- Toothed elastic cup that carries torque from a fixed internal gear to an output. Datum: its open rim.
- Fixed gear at 0 to 3.6 mm: 62 teeth, module 0.3, 20 degrees, profile shift 2.6, spaces 0.19 mm narrower than that shift gives, tips 19.6 mm across, roots 20.2. The cup needs 60 teeth and enters through those tips while round.
- Flexible bearing inside at 0.1 to 3.6 mm: 18.5 mm outside, with a lead-in 0.3 mm deep and 0.65 mm long on its leading edge. It springs the rim 0.28 mm out and in, twice per input turn.
- Output face at 11.3 mm, with a 4.996 mm spigot. On an 8.6 mm circle, one 2 mm dowel at 30 degrees and six M2 screws from 70 in steps of 56.
- A ring inside clamps the centre, flat to 11.6 mm across.
- Loads: 0.9 N m rated, 1.8 at starts, 3.3 for a moment. Input mean 3,500 rpm, for endless life.
- Housing bore around it: 20.5 mm. Greased.
- Yearly need: 1,500.

At 7,000 flexes a minute, fatigue decides the shape. I use 42CrMo4 at 40 HRC, turned thin, hobbed round, tumbled and shot peened.

Bending stress grows with thickness, so the wall is 0.12 mm and the metal under the teeth at most 0.155 mm. The wall's shear at 3.3 N m is only 50 MPa. The diaphragm is 0.10 mm thick and grows to 0.15 mm toward an 11.6 mm boss. That boss leaves 0.4 mm outside the screw holes and keeps the diaphragm wide.

Tips at 9.78 mm radius pass the fixed gear by 0.02 mm. The teeth are 0.375 mm high with wide, filleted roots. The cup flares when sprung, so they are cut deeper at both ends of the 3 mm band and are full 2 mm from the rim.

Inside the mouth, a lead-in 0.04 mm deep helps the oval bearing enter. The dowel hole has 0.05 mm of play: the spigot centres the cup and screw friction carries the torque.

The part in CadQuery (millimetres):

```python
"""Flexspline. The cup round, as it is cut, with its tips just clear of the fixed gear's."""

import math
import cadquery as cq

EDGE = 0.2
SPIGOT_D = 5
RATIO, PRESSURE_ANGLE = 30, 20
MODULE, SHIFT = 0.3, 2.6
THINNING = 0.15  # the cup's form hob has teeth so much thicker than a stock one: wide roots spread the rim's bending
CROWN = ((0, 0.04), (1, 0.015), (2, 0), (3, 0.025))  # lead crowning, as the sprung cup flares: distance from the rim, and how much deeper the hob runs there
CUP_TEETH = 2 * RATIO
CUP_TIP_R = MODULE * (CUP_TEETH / 2 + SHIFT)  # low teeth, with no addendum
CUP_ROOT_R, ROOT_FILLET = CUP_TIP_R - 1.25 * MODULE, 0.4 * MODULE
CUP_L, CUP_BORE, CUP_WALL, CUP_CORNER, BAND_L, BAND_TAPER = 11.3, 18.5, 0.12, 0.5, CROWN[-1][0], 1.5
CUP_LEAD, CUP_LEAD_L = 0.04, 0.15  # in the mouth
BOSS_D, BOSS_T, BOSS_FILLET = 11.6, 0.8, 0.4  # as small as the screws allow, which leaves the diaphragm wide
DIAPHRAGM_T, DIAPHRAGM_ROOT, TAPER_D = 0.1, 0.15, 14  # it thickens from TAPER_D to the boss
CUP_DEPTH = CUP_L - BOSS_T
CUP_PCD = 8.6
CUP_HOLE = 2.2
DOWEL_D = 2
DOWEL_PLAY = 0.05
DOWEL_ANGLE = 30
CUP_SCREW_ANGLES = [DOWEL_ANGLE + 40 + 56 * k for k in range(6)]  # with a wider gap for the dowel
OVERCUT = 0.03  # tooth spaces run out past the tips


def on_circle(pcd, angles):
    return [(pcd / 2 * math.cos(math.radians(a)), pcd / 2 * math.sin(math.radians(a))) for a in angles]


DOWEL_AT = on_circle(CUP_PCD, [DOWEL_ANGLE])[0]


def rim(part, d, z):
    """The round edge of diameter d at height z."""
    return part.edges("%CIRCLE").filter(lambda e: abs(e.radius() - d / 2) < 1e-4 and abs(e.Center().z - z) < 1e-4)


def flank(teeth, shift, thinning, inner_r, outer_r):
    """Three points up one involute flank, as (radius, angle from the middle of the tooth)."""
    alpha = math.radians(PRESSURE_ANGLE)
    base_r, at_pitch = MODULE * teeth / 2 * math.cos(alpha), (math.pi / 2 + 2 * shift * math.tan(alpha) - thinning / MODULE) / teeth
    radii = (inner_r, (inner_r + outer_r) / 2, outer_r)
    return [(r, at_pitch + math.tan(alpha) - alpha - math.tan(math.acos(base_r / r)) + math.acos(base_r / r)) for r in radii]


def tooth_space(side):
    """The space between two teeth, about +x, from three (radius, angle) points of one of its sides."""
    left, right = ([(r * math.cos(a), way * r * math.sin(a)) for r, a in side] for way in (1, -1))
    return (
        cq.Sketch()
        .arc(*left)
        .segment(left[-1], right[-1])
        .arc(*reversed(right))
        .segment(right[0], left[0])
        .assemble()
    )


def crowned_space():
    """One of the cup's tooth spaces, from the rim to where the band runs out into the wall."""
    sections = []
    for z, deeper in (*CROWN, (BAND_L + BAND_TAPER, CROWN[-1][1])):
        side = flank(CUP_TEETH, SHIFT - deeper / MODULE, THINNING, CUP_ROOT_R - deeper, CUP_TIP_R + OVERCUT)
        space = tooth_space([(r, math.pi / CUP_TEETH - a) for r, a in side])
        sections.append(space.vertices("<X").fillet(ROOT_FILLET).moved(cq.Location((0, 0, z))))
    return cq.Workplane("XY").placeSketch(*sections).loft(ruled=True)


bore_r, wall_r, bottom, space = CUP_BORE / 2, CUP_BORE / 2 + CUP_WALL, CUP_DEPTH + DIAPHRAGM_T, crowned_space().val()
cup = (
    cq.Workplane("XZ")
    .polyline([
        (bore_r, CUP_LEAD_L), (bore_r + CUP_LEAD, 0), (CUP_TIP_R, 0), (CUP_TIP_R, BAND_L), (wall_r, BAND_L + BAND_TAPER), (wall_r, bottom), (TAPER_D / 2, bottom),
        (BOSS_D / 2, CUP_DEPTH + DIAPHRAGM_ROOT), (BOSS_D / 2, CUP_L), (SPIGOT_D / 2, CUP_L), (SPIGOT_D / 2, CUP_DEPTH), (bore_r, CUP_DEPTH)])
    .close()
    .revolve(360, (0, 0), (0, 1))
)
cup = rim(cup, 2 * wall_r, bottom).fillet(CUP_CORNER + DIAPHRAGM_T)
cup = rim(cup, CUP_BORE, CUP_DEPTH).fillet(CUP_CORNER)
cup = rim(cup, BOSS_D, CUP_DEPTH + DIAPHRAGM_ROOT).fillet(BOSS_FILLET)
cup = rim(cup, SPIGOT_D, CUP_L).chamfer(EDGE)
cup = (
    cup.faces(">Z").workplane(origin=(0, 0, CUP_L))
    .pushPoints(on_circle(CUP_PCD, CUP_SCREW_ANGLES)).hole(CUP_HOLE)
    .pushPoints([DOWEL_AT]).hole(DOWEL_D + DOWEL_PLAY)
)
spaces = [space.moved(cq.Location((0, 0, 0), (0, 0, 1), 360 / CUP_TEETH * k)) for k in range(CUP_TEETH)]
cup = cup.cut(cq.Workplane("XY").newObject(spaces))

result = cup
```
